The 3.0 mm steel axle of a toy's spinning ring needs a bearing where it leaves the body on each side. The body wall there is 1.1 mm thick and splits into an upper and a lower half; closed, it leaves a round seat 5.06 mm across with a flat 2.33 mm below the axle's centre. The axle turns at up to 600 rpm, and a finger on the parked ring can load one bearing with 22 N. Bearings are threaded on from the axle's end before the body is closed, and the outer end is in plain view. With two in each toy, we need 120,000 a year.

At 600 rpm the axle's surface moves at only 0.09 m/s, so a plain bush will do and a ball bearing would be wasted. Acetal slides on steel with a little grease. The bore is 3.2 mm and bears over about 2.8 mm, so 22 N makes roughly 2.6 MPa.

The closing body traps the bush, so it needs no fastening. A 5.0 mm neck, 1.3 long, sits in the wall with 0.2 of play. A 6.6 mm flange holds it inside and an 8.7 mm cap outside, and a flat on the neck keeps it from turning with the axle. The cap has twenty grooves round it, and its bore opens out beyond the bush so that it doesn't rub.

The mould pulls along the axis, with two slides for the neck.

The model, in build123d:

```python
"""Collar."""

from functools import cache
from build123d import *

PLAY = 0.1
BEARING_WALL = 1.1
COLLAR_D, COLLAR_L, COLLAR_RING, COLLAR_RIBS = 8.7, 4.2, 1.0, 20
NECK_D, NECK_FLAT, FLANGE_D, FLANGE_T, BUSH_D = 5.0, 2.3, 6.6, 0.8, 3.2


def block(x0, x1, y0, y1, z0, z1, corner=0, draft=0):
    """A block that has its sizes at z0 and narrows by the draft toward z1."""
    with BuildPart() as part:
        with BuildSketch(Plane(((x0 + x1) / 2, (y0 + y1) / 2, z0), x_dir=(1, 0, 0), z_dir=(0, 0, z1 - z0))):
            if corner:
                RectangleRounded(abs(x1 - x0), abs(y1 - y0), corner)
            else:
                Rectangle(abs(x1 - x0), abs(y1 - y0))
        extrude(amount=abs(z1 - z0), taper=draft)
    return part.part


def turned(*points):
    """A round body about z, from the radii and heights of its outline."""
    with BuildPart() as part:
        with BuildSketch(Plane.XZ):
            Polygon((0, points[0][1]), *points, (0, points[-1][1]), align=None)
        revolve(axis=Axis.Z)
    return part.part


NECK_L = BEARING_WALL + 2 * PLAY


@cache
def make_collar():
    """Ribbed cap and plain bush of the axle; the flat on its neck keeps it from turning.

    The axle runs along z, outward toward +z, and the toy's underside is toward -y. The cap's inner face lies at z = 0.
    """
    r, back = COLLAR_D / 2, -NECK_L - FLANGE_T
    with BuildPart() as collar:
        add(turned((FLANGE_D / 2, back), (FLANGE_D / 2, -NECK_L), (NECK_D / 2, -NECK_L), (NECK_D / 2, 0), (r, 0), (r, COLLAR_RING), (r - 0.1, COLLAR_RING), (r - 0.15, COLLAR_L - 0.4), (r - 0.55, COLLAR_L)))
        with BuildSketch(Plane.XY.offset(COLLAR_RING + 0.3)):
            with PolarLocations(r, COLLAR_RIBS):
                Circle(0.45)
        extrude(amount=COLLAR_L, mode=Mode.SUBTRACT)
        add(block(-r, r, -r, -NECK_FLAT, -NECK_L, 0), mode=Mode.SUBTRACT)
        add(turned((BUSH_D / 2 + 0.3, back), (BUSH_D / 2, back + 0.3), (BUSH_D / 2, 1), (BUSH_D / 2 + 0.2, 1.2), (BUSH_D / 2 + 0.25, COLLAR_L)), mode=Mode.SUBTRACT)
    return collar.part


result = make_collar()
```
